- Job: shut the inner end of a spill gutter under a slot in a coating machine's deck. Slurry that runs through the slot must stay in the gutter until it is drawn out and washed.
- Gutter: a channel of 1 mm stainless 304, open at the top and at this end. Inside it is 17 mm wide and 9 mm from floor to rim, with 1 mm radii in the two lower corners. Outside it measures 19 x 10 mm.
- Runner: the gutter slides lengthwise in a guide 20 mm wide inside, so each side has 0.5 mm of play. Nothing may stand out from the gutter's sides.
- Liquid: at most 6.5 mm deep, where an overflow at the other end takes over. It may hold solvents such as NMP.
- The joint must be tight and easy to rinse.
- 120 a year.

The brief asks for a tight, washable end that adds nothing to the gutter's width. I let a flat plate into the channel instead of lapping it over the outside. The seam then lies on the end face, clear of the sides that slide with only 0.5 mm of play.

The plate is 17 x 9 mm, the channel's full inside section. Its two lower corners are rounded to 1 mm to follow the bends; square corners would not go in. Its top is level with the rim, 2.5 mm above the highest liquid.

It is laser-cut from 1 mm stainless 304, the gutter's own sheet, so both edges melt alike when they are TIG-welded. Strength doesn't matter: 6.5 mm of water presses with 1000 x 9.81 x 0.0065 = 64 Pa. The plate needs no bend and no hole. It is passivated together with the gutter after welding.

The part in build123d (millimetres):

```python
"""Gutter end."""

from build123d import *

UP = (0, 0, 1)
RIGHT = (1, 0, 0)
BACK = (0, 1, 0)
GUTTER_W = 19
GUTTER_H = 10
GUTTER_T = 1


def outline(corners):
    """A sketch through corners (u, v), or (u, v, radius) where they are rounded."""
    with BuildSketch(mode=Mode.PRIVATE) as sketch:
        Polygon(*[corner[:2] for corner in corners], align=None)
        for u, v, *radius in corners:
            if radius:
                fillet(sketch.vertices().sort_by_distance((u, v, 0))[0], radius[0])
    return sketch.sketch


def folded(path, t, radius=None):
    """The section of a bent sheet that lies to the left of path."""
    radius = radius or t
    points = [Vector(*p) for p in path]
    ways = [(b - a).normalized() for a, b in zip(points, points[1:])]
    near, far = [], []
    for point, before, after in zip(points, ways[:1] + ways, ways + ways[-1:]):
        other = point + Vector(-before.Y - after.Y, before.X + after.X) * (t / (1 + before.dot(after)))
        turn = before.cross(after).Z
        radii = ([], []) if abs(turn) < 1e-9 else ([radius + t], [radius])[:: 1 if turn > 0 else -1]
        near.append((point.X, point.Y, *radii[0]))
        far.append((other.X, other.Y, *radii[1]))
    return near + far[::-1]


def prism(axis, corners, start, end, mode=Mode.ADD):
    """Extrudes an outline along "X" (drawn in y, z), "Y" (in x, z) or "Z" (in x, y)."""
    plane, way = {"X": (Plane.YZ, RIGHT), "Y": (Plane.XZ, BACK), "Z": (Plane.XY, UP)}[axis]
    extrude(Pos(Vector(way) * start) * (plane * outline(corners)), end - start, dir=way, mode=mode)


def about(width, middle=0):
    return middle - width / 2, middle + width / 2


def gutter_section(width, height, middle=0):
    left, right = about(width, middle)
    return folded([(left, height), (left, 0), (right, 0), (right, height)], GUTTER_T)


with BuildPart() as end:
    prism("X", gutter_section(GUTTER_W, GUTTER_H)[4:], *about(GUTTER_T))

result = end.part
```
